Sixty-one of these sheets make the 30.5 mm high inner core of a four-pole, 230 V, 50 Hz fan motor, which comes to 3.05 million a year. The core is pressed on a 28.05 mm tube and stands inside a rotor bored to 68 mm, with an air gap of 0.3 mm. Its two windings each fill two neighbouring slots per pole, with up to 518 turns of 0.23 mm wire or 488 of 0.24 mm in a slot, laid in from outside over a 0.25 mm liner. The sheets must hold together as a stack before winding.

Four poles, two windings and two slots each make 16 slots. The outside is 67.4 mm for the air gap, and the 28 mm bore grips the tube by 0.05 mm.

The field alternates at 50 Hz, so I use M400-50A electrical steel, 0.5 mm thick and insulated on both faces, to keep eddy currents within each sheet.

The teeth have parallel sides, 4.6 mm apart, so the flux meets the same width all the way. That makes the slots widen outwards from 20 to 31.5 mm radius. Each has about 63 mm², and the copper takes 22 mm² of it, which leaves room for enamel, liner and a closing wedge. A 2 mm mouth lets the wire in, and 1 mm corner radii spare the liner and the punch.

Four half-sheared pegs, 2.5 mm across and 0.3 mm high, lock each sheet into the next as it leaves the die. They sit behind slots, clear of the teeth. If every sheet had pegs, the last of one stack would also lock into the first of the next. In the top sheet of each stack the die therefore pierces the four places right through, 2.5 mm across: that sheet takes the pegs from below and has none of its own. The program builds it as `top_lamination`; `result` is the pegged sheet, the other sixty of each stack.

The model, in CadQuery:

```python
"""Stator lamination."""

from math import cos, radians, tan
import cadquery as cq

LAM_T = 0.5
STATOR_D = 67.4
STATOR_SLOTS = 16
SLOT_IN, SLOT_OUT, SLOT_MOUTH, SLOT_R, TOOTH_W = 20, 31.5, 2, 1, 4.6
PEGS = 4
PEG_D = 2.5
PEG_H = 0.3
STATOR_PEG_R = 17.5
TUBE_D = 28


def slope(angle):
    return tan(radians(angle))


def stator_slot():
    """Corners (x, y) of the slot on the x axis; the teeth beside it have parallel sides."""
    half = 180 / STATOR_SLOTS
    inner, outer = [x * slope(half) - TOOTH_W / 2 / cos(radians(half)) for x in (SLOT_IN, SLOT_OUT)]
    return [(SLOT_OUT, outer), (SLOT_IN, inner), (SLOT_IN, -inner), (SLOT_OUT, -outer)]


def interlocked(sheet, radius, height):
    """Pegs above, pits below."""
    pits = cq.Workplane("XY").polarArray(radius, 0, 360, PEGS).circle(PEG_D / 2).extrude(PEG_H)
    pegs = pits.translate((0, 0, height))
    return sheet.cut(pits).union(pegs)


slot = cq.Workplane("XY").polyline(stator_slot()).close().extrude(LAM_T).edges("|Z").fillet(SLOT_R)

lamination = (
    cq.Workplane("XY")
    .circle(STATOR_D / 2)
    .circle(TUBE_D / 2)
    .extrude(LAM_T)
    .polarArray(0, 0, 360, STATOR_SLOTS)
    .eachpoint(lambda loc: slot.val().moved(loc), combine="cut")
    .polarArray(STATOR_D / 2, 0, 360, STATOR_SLOTS)
    .rect(SLOT_OUT - SLOT_IN, SLOT_MOUTH)
    .cutThruAll()
)

# The top sheet of each stack: through holes for the pegs from below, and no pegs of its own
peg_holes = cq.Workplane("XY").polarArray(STATOR_PEG_R, 0, 360, PEGS).circle(PEG_D / 2).extrude(LAM_T)
top_lamination = lamination.cut(peg_holes)

result = interlocked(lamination, STATOR_PEG_R, LAM_T)
```
